This part closes the underside of a small servo's case and supports the circuit board. Heights are from the case's lower rim, positive into the case; x, y from its middle, in mm.

- The rim is 36.3 x 15.3 outside with a 0.95 wall. The opening is 34.4 x 13.4, less a post of 1.6 radius round each screw.
- Four 1.4 screws on 32.9 x 11.9 enter from below and clamp the case. Their heads, 2.2 x 0.5, must not stand proud.
- The board's underside lies at 0. The board is 11.6 wide from x = -13 to 14, and 7 wide from there to 15.9. It is free of parts at (12.3, ±4.6) and (-11.8, ±4.6). At the -x end it is soldered to the motor; solder tags reach 0.5 below it.
- The +x wall has a notch 5.6 wide. A cable grommet fills it from 0.7 up, with a flange just inside the wall, 7 wide, that reaches down to 0.
- At most 3 mm may be added below the rim.
- Dust and splashes; 120,000 a year.

The cover is a 2 mm deep tray with a 0.9 mm floor, moulded in the glass-filled nylon that suits thin, screwed walls. A lip 0.7 high and 0.6 thick enters the case with 0.1 mm of play and makes the seam a step against dust. It stops short of the +x end, where the grommet's flange sits.

The floor leaves 1.1 mm under the board, enough for the 0.5 mm tags. Two posts carry the board at its free end. The two at the motor end stop 0.2 mm short: the solder joints already fix the board's height there, and full-height posts could strain them.

Corner notches 1 mm deep sink the 0.5 mm screw heads and leave 1 mm of plastic under each. A tongue 5.4 wide and 0.7 high fills the notch below the grommet. As only one end wall has a notch, the cover closes one way round only.

The model, in CadQuery:

```python
"""Bottom cover. Here z = 0 is its outer face, and the case's lower rim lies at z = 2."""

from math import radians, tan
import cadquery as cq

LENGTH = 36
WIDTH = 15
CORNER_R, EDGE_R, INSIDE_R = 0.8, 0.2, 0.3
DRAFT = 0.55
SLOPE = tan(radians(DRAFT))
BASE_Z, DECK_Z = 2, 17  # the case's lower rim, and its upper rim, at the deck
FLARE = (DECK_Z - BASE_Z) * SLOPE  # the middle case widens by its draft toward the bottom cover
WALL = 0.95
ROOF = 0.9
LIP_W, LIP_H, LIP_PLAY = 0.6, 0.7, 0.1
RELIEF = 0.2
SCREW_CLEAR_D = 1.6
SCREW_INSET = 1.55
SCREW_PITCHES = (LENGTH - 2 * SCREW_INSET, WIDTH - 2 * SCREW_INSET)
POST_R = 1.6
NOTCH_R, NOTCH_Z = 1.3, 1  # corner notch round each screw head
HOLD_DOWN_X = 12.3
BOARD_POSTS = [(x, y, z) for x, z in ((-11.8, BASE_Z - RELIEF), (HOLD_DOWN_X, BASE_Z)) for y in (-4.6, 4.6)]  # their tips
GROMMET_NECK = (5.6, 2.8)
TONGUE_H = 0.7  # the bottom cover's tongue enters the grommet's notch, so the cover shuts one way round only


def case_plan(grow):
    """The outside of the case, grown from its size at the deck."""
    return cq.Sketch().rect(LENGTH + 2 * grow, WIDTH + 2 * grow).vertices().fillet(CORNER_R + grow).reset()


def corners(reach):
    """The four corners of the case, each reaching so far inward of its screw."""
    return (
        cq.Sketch()
        .rarray(SCREW_PITCHES[0] + 4, SCREW_PITCHES[1] + 4, 2, 2)
        .rect(4 + 2 * reach, 4 + 2 * reach)
        .reset()
        .vertices()
        .fillet(reach)
        .reset()
    )


def room_plan(inset, post_r, gap=0, shrink=0):
    """The inside of a wall that thick, round the corner posts, less a gap all round; its corners are rounded.
    The draft may shrink it further, corner radii included."""
    core = (
        cq.Sketch()
        .rect(LENGTH - 2 * (inset + gap + INSIDE_R), WIDTH - 2 * (inset + gap + INSIDE_R))
        .face(corners(post_r + gap + INSIDE_R), mode="s")
    )
    outline = core.wires().val().offset2D(INSIDE_R - shrink, "arc")[0]
    return cq.Sketch().face(outline)


def lip_plan(inset, post_r, break_at, break_size):
    """The locating lip that enters a wall that thick, with a break in it."""
    return (
        room_plan(inset, post_r, LIP_PLAY)
        .face(room_plan(inset, post_r, LIP_PLAY + LIP_W), mode="s")
        .push([break_at])
        .rect(*break_size, mode="s")
        .reset()
    )


def drafted(root, tip, root_z, tip_z, tip_r):
    """A prism which narrows from its root down to its tip, where its edges are rounded."""
    return (
        cq.Workplane("XY", origin=(0, 0, tip_z))
        .placeSketch(tip, root.moved(cq.Location(cq.Vector(0, 0, root_z - tip_z))))
        .loft(ruled=True)
        .faces("<Z")
        .edges()
        .fillet(tip_r)
    )


def boss(at, d, root_z, tip_z):
    """A drafted round boss, d across at its tip."""
    height = tip_z - root_z
    return cq.Workplane(obj=cq.Solid.makeCone(d / 2 + height * SLOPE, d / 2, height, cq.Vector(*at, root_z)))


inset = WALL - FLARE
cover = drafted(case_plan(FLARE), case_plan(FLARE - BASE_Z * SLOPE), BASE_Z, 0, EDGE_R)
cover = cover.cut(cq.Workplane("XY").placeSketch(corners(NOTCH_R)).extrude(NOTCH_Z))

room = drafted(
    room_plan(inset, POST_R, LIP_PLAY + LIP_W),
    room_plan(inset, POST_R, LIP_PLAY + LIP_W, (BASE_Z - ROOF) * SLOPE),
    BASE_Z,
    ROOF,
    EDGE_R,
)
cover = cover.cut(room)

lip = (
    cq.Workplane("XY", origin=(0, 0, BASE_Z))
    .placeSketch(lip_plan(inset, POST_R, (LENGTH / 2, 0), (4, WIDTH)))
    .extrude(LIP_H)
)
cover = cover.union(lip)

for x, y, tip_z in BOARD_POSTS:  # the board lies on two; those under the motor end short, and only back it up
    cover = cover.union(boss((x, y), 1.2, ROOF, tip_z))

tongue = cq.Workplane("XY", origin=(LENGTH / 2 + FLARE - WALL / 2, 0, BASE_Z)).box(
    WALL, GROMMET_NECK[0] - 2 * LIP_PLAY, TONGUE_H, centered=(True, True, False)
)
cover = cover.union(tongue)

screw_holes = cq.Workplane("XY").rarray(*SCREW_PITCHES, 2, 2).circle(SCREW_CLEAR_D / 2).extrude(BASE_Z)
cover = cover.cut(screw_holes)

result = cover
```
